The table carries a customer's load plate on a slide, while a steel cover strip passes through it from end to end. Datum: middle of the slider's seat, z 0; x along travel. 300 a year.

- Slider: seat 41 x 36; M5 at x ±14, y ±13; 4 mm dowels, 5 proud, at x ±14.
- Load plate: M6 at x ±37.5, y ±32.5; 5 mm pins at x 0, y ±32.5. Load 30 kg, 50 mm off centre, and 2,030 N along the travel at the load plate.
- Strip: 54 wide, over two 8 x 54.4 rollers on 4 x 65 axles at x ±27, z 4.5. It peaks at z 11.
- A 1 mm lid closes the top on M3 screws at x ±18.75, y ±32.5, below the load plate.
- Front face, z 4.5: M6 grease nipple at x −13, M3 flag screws at x ±4. Grease goes to the slider at x −5, y 0.
- Room: 90 wide, 26 high.

The strip must pass above the slider but below the load, so the table becomes two bars joined by a low bridge. The tunnel is 55 wide and each bar 12.5. The bridge is 41 long, like the seat, and 7.5 thick; beyond it the table is open, so the strip can dip over its rollers.

With the load 50 mm off, one bar carries 300 × (0.5 + 50/65) = 381 N. At 14.5 mm from the seat's edge that bends the bridge with 381 × 14.5/(41 × 7.5²/6) = 14 MPa. Peak thrust twists each side of it with 1,015 × 10.25/(0.295 × 41 × 7.5²) = 15 MPa. Aluminium 6061-T6 is ample, milled from bar and anodised.

Pads rise 2 mm above the bars, and so 1 mm above the lid. One dowel has a round hole, the other a slot with 1 mm of run along the travel. Axles go in from the back, each held by an M5 set screw. A slanting 2.5 drilling leads grease past the screws. The M6 threads keep only 2 mm of wall toward the tunnel.

The model, in CadQuery:

```python
"""Table. Two bars and a bridge; the origin is the middle of its underside."""

import math
import cadquery as cq

PITCH = {3: 0.5, 4: 0.7, 5: 0.8, 6: 1}
TAP_DRILL = {3: 2.5, 4: 3.3, 5: 4.2, 6: 5}
CLEARANCE = {3: 3.4, 4: 4.5, 5: 5.5}
DRILL_POINT = 140
DOWEL_D = 4
DOWEL_DEPTH = 5.5
DOWEL_LEAD_IN = 0.3
SEAT_L = 41
GREASE_X = -5
GREASE_D = 4
TABLE_L, TABLE_W, TABLE_Z, BAR_TOP, PAD_TOP = 94, 80, 64, 76, 78
TUNNEL_W, PAD_L, PAD_INSET = 55, 18, 1
PAD_X, PAD_Y, PAD_DOWEL = 37.5, 32.5, (5, 6)  # four M6 and two 5 H7 for the load
PAD_GAP = (PAD_L / 2, PAD_X - PAD_L / 2 + 0.5)
BRIDGE_T, BRIDGE_R = 7.5, 2.5
TABLE_SCREW_X = 14
TABLE_SCREW_Y = 13
TABLE_SPOT = (10, 3)
TABLE_SCREWS = [(sx * TABLE_SCREW_X, sy * TABLE_SCREW_Y) for sx in (-1, 1) for sy in (-1, 1)]
TABLE_DOWEL_RUN = 1  # the far dowel stands in a slot, which takes up the error of their pitch
TOP_TAP_DEPTH = 6.5
TOP_SCREWS = [(sx * PAD_X / 2, sy * PAD_Y) for sx in (-1, 1) for sy in (-1, 1)]
SIDE_Z = 68.5  # roller axles, grease nipple and flag screws
NIPPLE_X, NIPPLE_TAP_DEPTH = -13, 6
GREASE_WAY_D, GREASE_WAY_Y, GREASE_CHANNEL_H = 2.5, 12, 6.2  # it slants past the table's screw
ROLLER_X = 27
AXLE_L = 65
AXLE_SCREW_L = 5  # a set screw holds each axle, so that the rollers can be changed
FLAG_SCREW_X = 4
FLAG_TAP_DEPTH = 5.5
YP = (0, 1, 0)
YN = (0, -1, 0)
ZP = (0, 0, 1)
ZN = (0, 0, -1)


def facing(at, way):
    """A place whose z points along way."""
    return cq.Location(cq.Plane(origin=at, normal=way))


def bore(body, places, way, d, depth, lead_in=0, point=False):
    """Holes that go in along way, flat at the bottom or with the drill's point."""
    tip = d / 2 / math.tan(math.radians(DRILL_POINT / 2)) if point else 0
    mouth = [(d / 2 + lead_in, 0), (d / 2, lead_in)] if lead_in else [(d / 2, 0)]
    cutter = (
        cq.Workplane("XZ")
        .polyline([(0, 0), *mouth, (d / 2, depth), (0, depth + tip)])
        .close()
        .revolve(360, (0, 0, 0), (0, 1, 0))
        .val()
    )
    for at in places:
        body = body.cut(cq.Workplane(obj=cutter.moved(facing(at, way))))
    return body


def tap_drill_depth(m, depth):
    return depth + 3 * PITCH[m]


def tapped(body, places, way, m, depth):
    body = bore(body, places, way, TAP_DRILL[m], tap_drill_depth(m, depth), point=True)
    return bore(body, places, way, m, depth)


def dowel_holes(body, places, way, d=DOWEL_D, depth=DOWEL_DEPTH):
    body = bore(body, places, way, round(d - 0.2, 1), depth + 0.6, point=True)
    return bore(body, places, way, d, depth, lead_in=DOWEL_LEAD_IN)


def tunnel_window(side):
    """The opening at one end of the table's bridge, where the strip comes up over its roller."""
    x0, x1 = side * SEAT_L / 2, side * (TABLE_L / 2 + 10)
    return (
        cq.Workplane("XY")
        .center((x0 + x1) / 2, 0)
        .rect(abs(x1 - x0), TUNNEL_W)
        .extrude(pad)
        .edges("|Z")
        .edges("<X" if side > 0 else ">X")
        .fillet(BRIDGE_R)
    )


def grease_way():
    """Start, direction and length of the drilling from the nipple's hole to the channel under the bridge."""
    start = cq.Vector(NIPPLE_X, NIPPLE_TAP_DEPTH / 2 - TABLE_W / 2, SIDE_Z - TABLE_Z)
    run = cq.Vector(GREASE_X, -GREASE_WAY_Y, start.z) - start
    return start.toTuple(), run.normalized().toTuple(), run.Length


bar, pad, side = BAR_TOP - TABLE_Z, PAD_TOP - TABLE_Z, SIDE_Z - TABLE_Z

pads = (
    cq.Workplane("XY", origin=(0, 0, bar))
    .rect(TABLE_L - 2 * PAD_INSET, TABLE_W - 2 * PAD_INSET)
    .extrude(pad - bar)
)
pad_gaps = (
    cq.Workplane("XY", origin=(0, 0, bar))
    .pushPoints([(s * sum(PAD_GAP) / 2, 0) for s in (-1, 1)])
    .rect(PAD_GAP[1] - PAD_GAP[0], TABLE_W)
    .extrude(pad - bar)
)
# tunnel for the strip
tunnel = cq.Workplane("XY", origin=(0, 0, BRIDGE_T)).box(TABLE_L, TUNNEL_W, pad, centered=(True, True, False))
# grease channel over the slider
grease_channel = (
    cq.Workplane("XY")
    .center(GREASE_X, -GREASE_WAY_Y / 2)
    .slot2D(GREASE_WAY_Y + GREASE_D, GREASE_D, 90)
    .extrude(GREASE_CHANNEL_H)
)
table = (
    cq.Workplane("XY")
    .box(TABLE_L, TABLE_W, bar, centered=(True, True, False))
    .union(pads.cut(pad_gaps))
    .cut(tunnel)
    .cut(tunnel_window(-1))
    .cut(tunnel_window(1))
    .cut(grease_channel)
)

table = bore(table, [(sx * PAD_X, sy * PAD_Y, pad) for sx in (-1, 1) for sy in (-1, 1)], ZN, 6, pad)
table = dowel_holes(table, [(0, s * PAD_Y, pad) for s in (-1, 1)], ZN, *PAD_DOWEL)
table = tapped(table, [(x, y, bar) for x, y in TOP_SCREWS], ZN, 3, TOP_TAP_DEPTH)
table = bore(table, [(x, y, BRIDGE_T) for x, y in TABLE_SCREWS], ZN, CLEARANCE[5], BRIDGE_T)
table = bore(table, [(x, y, BRIDGE_T) for x, y in TABLE_SCREWS], ZN, *TABLE_SPOT)

table = dowel_holes(table, [(-TABLE_SCREW_X, 0, 0)], ZP)
dowel_slot = (
    cq.Workplane("XY")
    .center(TABLE_SCREW_X, 0)
    .slot2D(TABLE_DOWEL_RUN + DOWEL_D, DOWEL_D)
    .extrude(DOWEL_DEPTH)
)
table = (
    table.cut(dowel_slot)
    .edges(
        cq.selectors.BoxSelector(
            (TABLE_SCREW_X - DOWEL_D, -DOWEL_D, -0.1),
            (TABLE_SCREW_X + DOWEL_D, DOWEL_D, 0.1),
        )
    )
    .chamfer(DOWEL_LEAD_IN)
)

rollers = [(s * ROLLER_X, TABLE_W / 2, side) for s in (-1, 1)]
table = dowel_holes(table, rollers, YN, DOWEL_D, AXLE_SCREW_L + AXLE_L)
table = tapped(table, rollers, YN, 5, AXLE_SCREW_L + 1.5)
table = tapped(table, [(NIPPLE_X, -TABLE_W / 2, side)], YP, 6, NIPPLE_TAP_DEPTH)
start, way, length = grease_way()
table = bore(table, [start], way, GREASE_WAY_D, length, point=True)
table = tapped(table, [(s * FLAG_SCREW_X, -TABLE_W / 2, side) for s in (-1, 1)], YP, 3, FLAG_TAP_DEPTH)

result = table
```
